A 450 kg cabinet rolls on four swivel castors. Its floor is a 3 mm steel pan, too thin to take a castor alone, so a cross member under the pan backs each pair.

Requirements:
- Two castors, 490 mm apart, with M12 stems 20 mm long. The stem passes the member and the pan, and takes a nut 10.8 mm high on top.
- The castor's fork sweeps a radius of 34.5 mm round its stem, from 12 to 54 mm below its seat. From 26 mm below the seat the wheel sweeps wider, up to 45 mm.
- The pan's side flanges stand 587.6 mm apart inside, with bends of 3 mm inside radius, and reach 37 mm below the pan's underside. Nothing may hang lower than they do.
- On an uneven floor two diagonal castors carry everything: 2.2 kN each, on a wheel whose centre trails its stem by 18 mm in any direction.
- Dry indoor use; 2,000 a year.

The worst case is 2.2 kN on one castor, 49 mm in from the pan's side flange, with its wheel trailing inward. The load then acts 67 mm from the flange, and the member sees about 135 N·m at the stem hole. A flat strip would bend, so I use a channel with its legs down: 80 mm wide, 28 mm high, 3 mm DC01 steel. Less the 13 mm hole its section modulus is about 1,200 mm³, which gives about 112 MPa, against 140 MPa or more.

The width comes from the castor. The legs stand 74 mm apart inside, so the turning fork clears them by 2.5 mm. They end 25 mm below the seat, above the wheel's wider sweep.

At 3 mm, member and pan leave 14 mm of stem for the 10.8 mm nut. The length of 579.6 mm ends 1 mm short of the pan's bends, so the channel lies flat. It is punched, folded, welded under the pan and coated with it.

CAD program (FreeCAD, mm):

```python
"""Castor beam."""

import FreeCAD as App
import Part
from FreeCAD import Vector

WIDTH = 600
SKIN_T = 1.2
FRAME_T = 2
BASE_T = 3
FRAME_X = WIDTH / 2 - SKIN_T
CASTOR_X = (-245, 245)
BEAM_W = 80
BEAM_H = 28

t, half = BASE_T, FRAME_X - FRAME_T - 2 * BASE_T - 1


def rounded_bar(width, height, radius):
    """Bar along X standing on z = -BEAM_H, its two long top edges rounded."""
    bar = Part.makeBox(2 * half, width, height, Vector(-half, -width / 2, -BEAM_H))
    top = height - BEAM_H
    edges = [
        e
        for e in bar.Edges
        if e.BoundBox.XLength > half and all(abs(v.Z - top) < 1e-6 for v in e.Vertexes)
    ]
    return bar.makeFillet(radius, edges)


inside = rounded_bar(BEAM_W - 2 * t, BEAM_H - t, t)
holes = [Part.makeCylinder(13 / 2, 3 * t, Vector(x, 0, -2 * t)) for x in CASTOR_X]

result = rounded_bar(BEAM_W, BEAM_H, 2 * t).cut(inside).cut(holes)
Part.show(result)
```
